- Sliding lid over an air stapler's magazine, which is loaded from the left. x runs back from the driver's axis, z up from the nose end, y to the right.
- Guides: a level groove 1.4 mm high at z 32.8 to 34.2, from y -11.2 to 11.3, and an upright one at y -11.2 to -9.8, down to z 20.8. Above the level groove the magazine is open from y -5.5 to 5.5, and behind x 14.5 from the left side to y 7. Staple tops are at z 32.6.
- Shut, it meets the nose at x 2.5. The magazine ends at x 191.
- It must slide back 116 mm, to an M3 screw at x 147.5 that reaches in from the right to y 9.
- Catch: a 3.5 mm sprung ball at x 179, z 27.5, pressing left; it should hold the lid shut and open.
- Pusher: a 2.5 mm wide dog, front face at x 9.8, top at z 34.6. Opening the lid draws it back; with the lid shut it must run freely.
- Pulled by one finger, up to 80 N. 1,500 a year.

The two grooves call for an angle of 1 mm sheet: a 22 mm top and a 13 mm flange that covers the loading side. I use C45, cut, bent, hardened and blackened, since the catch's ball and the stop screw both work on thin edges.

The dog stands 1.6 mm above the lid's underside, so a bead 2 mm high runs along the top from x 12 to 187 and gives it free way. A pressed bead has sloping ends that the dog could ride under. A cross slot, 8 x 3 mm, cuts that slope away and leaves a square edge at x 9.8 to pull on.

The right edge is cut back to y 8.4 behind x 30. The shoulder left there meets the stop screw's side at x 146, after exactly 116 mm. Two 2.5 mm holes in the flange, also 116 mm apart, take the ball at each end of the travel.

At the rear a 9 mm strip is rolled up through 140 degrees at 11.5 mm radius, as a finger hook.

The model, in CadQuery:

```python
"""Lid. Here z = 0 lies 35 mm below the nose end."""

import cadquery as cq

FAR = (0, 1, 0)
PLATE_BACK = 2.5
LID_Z, LID_T, LID_Y, LID_FAR, LID_LOW, LID_R, LID_END, LID_CORNER = 68, 1, 11, 11, 56, 2, 192, 7
LID_EDGE, SHOULDER_X = 8.4, 30  # the far edge is cut back behind a shoulder, which meets the stop screw
HOOK_X, HOOK_R, HOOK_W, HOOK_ANGLE, BEAD, BEAD_W, BEAD_H = 197, 11.5, 9, 140, (12, 187), 3, 2  # the bead ends before the hook is rolled
LOCK_X, LOCK_Z, LOCK_HOLE, LOCK_SINK, OPEN = 179, 62.5, 2.5, 3.8, 116
DOG_X, DOG_SLOT = 9.8, (8, 3)  # a slot takes the slope off the bead's front end, so that the lid pulls square on the dog

top, low = LID_Z + LID_T, LID_Z
bend_y, bend_z = -LID_Y + LID_T + LID_R, low - LID_R

# a sheet that is bent square
lid = (
    cq.Workplane("YZ", origin=(PLATE_BACK, 0, 0))
    .moveTo(LID_FAR, top)
    .lineTo(bend_y, top)
    .tangentArcPoint((-LID_Y, bend_z), relative=False)
    .lineTo(-LID_Y, LID_LOW)
    .lineTo(-LID_Y + LID_T, LID_LOW)
    .lineTo(-LID_Y + LID_T, bend_z)
    .tangentArcPoint((bend_y, low), relative=False)
    .lineTo(LID_FAR, low)
    .close()
    .extrude(LID_END - PLATE_BACK)
    .faces(">X").edges("<Z").fillet(LID_CORNER)
)

shoulder = (
    cq.Workplane("XY", origin=(SHOULDER_X, LID_EDGE, low))
    .box(LID_END - SHOULDER_X, LID_FAR - LID_EDGE, LID_T, centered=False)
)
lid = lid.cut(shoulder)

tongue = (
    cq.Workplane("YZ", origin=(LID_END, 0, low + LID_T / 2))
    .rect(HOOK_W, LID_T)
    .extrude(HOOK_X - LID_END)
)
hook = (
    cq.Workplane("YZ", origin=(HOOK_X, 0, low + LID_T / 2))
    .rect(HOOK_W, LID_T)
    .revolve(HOOK_ANGLE, (0, HOOK_R + LID_T / 2), (-1, HOOK_R + LID_T / 2))
)
lid = lid.union(tongue).union(hook)

# the pusher's dog runs in this bead
bead_outline = (
    cq.Sketch()
    .rect(BEAD[1] - BEAD[0] + 2 * BEAD_H, BEAD_W + 2 * BEAD_H)
    .vertices()
    .fillet(BEAD_H + 0.5)
)
bead = (
    cq.Workplane("XY", origin=(sum(BEAD) / 2, 0, 0))
    .placeSketch(bead_outline)
    .extrude(BEAD_H, taper=45)
)
lid = lid.union(bead.translate((0, 0, top))).cut(bead.translate((0, 0, low)))

dog_slot = (
    cq.Workplane("XY", origin=(DOG_X + DOG_SLOT[1] / 2, 0, low))
    .slot2D(*DOG_SLOT, 90)
    .extrude(LID_T + BEAD_H)
)
lid = lid.cut(dog_slot)

lock_holes = (
    cq.Workplane("XZ", origin=(0, -LID_Y, 0))
    .pushPoints([(LOCK_X, LOCK_Z), (LOCK_X - OPEN, LOCK_Z)])  # the second holds the lid open
    .circle(LOCK_HOLE / 2)
    .extrude(-2)
)
countersink = cq.Solid.makeCone(
    LOCK_SINK / 2,
    LOCK_HOLE / 2,
    (LOCK_SINK - LOCK_HOLE) / 2 + 0.01,
    cq.Vector(LOCK_X, -LID_Y - 0.01, LOCK_Z),
    cq.Vector(*FAR),
)
lid = lid.cut(lock_holes).cut(cq.Workplane(obj=countersink))

result = lid
```
